This plate is the floor of a bench instrument's frame; 600 are needed a year. From the tray's axis (x right, y back, mm) it takes, from below:
- a bearing housing with a 28 spigot 3 high, three M3 screws on 17.5 radius, and a 22 bearing to be shut in;
- a 42 mm stepper at (-7, 51), with 3 of belt adjustment along y;
- a hot 34 tube at (38, 48), M2.5 screws 20 before and behind;
- M4 posts at (-27, 16), (16, 24), (-30, 112), (52, 112).

An 8 rod stands at (47, 74), a 14 post passes at (11, 99.5), and a 12 cable bush sits at (53, 98). The column's foot has ø4 dowels at (-18, 109), (40, 109) and M4 screws at (11±15, 102.5±6.5). M3 fixings lie at (-30, 126), (52, 126), (37, -13), (22, 32), (-29, 27), (51, -0.5), (51, 6), (28, -5), (52, 23). A needle at the tube reacts with 25 N.

Tray axis, rod and needle tube must keep their distances, so all their openings are milled in one set-up, from 5 mm aluminium plate with the underside up. Aluminium also spreads the tube's heat.

The bearing housing's seat is 28 mm wide and 3 mm deep. Above it the hole narrows to 19 mm, and the 2 mm lip left there shuts in the 22 mm bearing.

The motor's pilot and screws get slots that allow 1.5 mm each way along y. The right dowel has a round hole and locates the column. The left one has a slot 5 mm long and 4.02 mm wide, so it only sets the direction and the two can't fight.

The weakest section runs through tube and motor openings, where 42 mm of width is left. Even under the whole moment of 25 N on the 60 mm from tube to column, it bears 1,500 / (42 x 25 / 6) = 8.6 MPa, so 5 mm is ample and leaves seven turns for an M4 thread.

CAD program (CadQuery, mm):

```python
"""Base plate."""

import math
import cadquery as cq

mount_posts = [(-27, 16), (16, 24), (-30, 112), (52, 112)]
bracket_post_at = (11, 99.5)
bracket_shank = (14, 31)
pedestal_posts = [(-30, 126), (52, 126)]
dish_posts = [(37, -13), (22, 32), (-29, 27)]
needle_x, needle_y = 38, 48
deck_bottom, deck_top = 36, 41
deck = [(-32, -18, 4), (50, -18, 6), (61, 4, 6), (61, 140, 6), (-39, 140, 6), (-39, 66)]
housing_top = 39
housing_d = 28
housing_screw_r = 17.5
bearing_lip_d = 19
tray_motor_at = (-7, 51)
tray_motor_slide = 1.5
tray_sensor_x = 40.5
tray_bracket_holes = [(10.5, -0.5), (10.5, 6)]
inlet_guide_d = 34
inlet_screw_r = 20
harness_hole, harness_d = (53, 98), 12
inlet_board_centre = (40, 9)
inlet_board_holes = [(12, -14), (-12, 14)]
spine_y = 84
spine_t = 6
foot_size, foot_x = (70, 25, 30), 11
foot_y = spine_y + spine_t + foot_size[1] / 2
foot_floor_screws = [(foot_x + x, foot_y + y) for x in (-15, 15) for y in (-6.5, 6.5)]
dowel_d = 4
foot_dowels, foot_dowel_slot = [(foot_x + x, foot_y + 6.5) for x in (-29, 29)], 5
rod_d = 8
rod_y = 74
main_rod_x = 47
slip = 0.02  # play of the left dowel across its slot
clearance = {2: 2.4, 2.5: 2.9, 3: 3.4, 4: 4.5}
nema17_pitch = 31
motor_pilot_d = 22


def polar(r, degrees):
    return r * math.cos(math.radians(degrees)), r * math.sin(math.radians(degrees))


def ring_of(r, count, start=0):
    return [polar(r, start + 360 * k / count) for k in range(count)]


def grid(centre, width, height):
    return [(centre[0] + u * width / 2, centre[1] + v * height / 2) for u in (-1, 1) for v in (-1, 1)]


def shifted(points, by):
    return [(u + by[0], v + by[1]) for u, v in points]


housing_screws = ring_of(housing_screw_r, 3, 90)
inlet_screws = shifted(ring_of(inlet_screw_r, 2, 90), (needle_x, needle_y))
inlet_board_posts = [(inlet_board_centre[0] - u, inlet_board_centre[1] + v) for u, v in inlet_board_holes]
tray_motor_screws = grid(tray_motor_at, nema17_pitch, nema17_pitch)
tray_bracket_screws = shifted(tray_bracket_holes, (tray_sensor_x, 0))
deck_threads = housing_screws + pedestal_posts + dish_posts + tray_bracket_screws + inlet_board_posts

thick = deck_top - deck_bottom
plate = cq.Workplane("XY", origin=(0, 0, deck_bottom)).polyline([c[:2] for c in deck]).close().extrude(thick)
for x, y, r in deck[:-1]:
    plate = plate.edges(cq.selectors.NearestToPointSelector((x, y, deck_bottom + thick / 2))).fillet(r)

plate = (
    plate.faces("<Z").workplane(origin=(0, 0, deck_bottom))
    .cboreHole(bearing_lip_d, housing_d, housing_top - deck_bottom)
    .faces(">Z").workplane(origin=(0, 0, deck_top))
)
for d, points in ((3, deck_threads), (2.5, inlet_screws), (4, mount_posts), (clearance[4], foot_floor_screws), (dowel_d, foot_dowels[1:]), (rod_d, [(main_rod_x, rod_y)]),
                  (inlet_guide_d, [(needle_x, needle_y)]), (bracket_shank[0] + 1, [bracket_post_at]), (harness_d, [harness_hole])):
    plate = plate.pushPoints(points).hole(d)

# The tray motor slides in these to tension its belt: that of its pilot, then those of its screws.
for width, points in ((motor_pilot_d + 0.4, [tray_motor_at]), (clearance[3], tray_motor_screws)):
    plate = plate.pushPoints(points).slot2D(width + 2 * tray_motor_slide, width, 90).cutBlind(-thick)

# The spine's right dowel locates it; the left one only clocks it, in a hole that is long toward the other.
plate = plate.pushPoints(foot_dowels[:1]).slot2D(foot_dowel_slot, dowel_d + slip).cutBlind(-thick)

result = plate
```
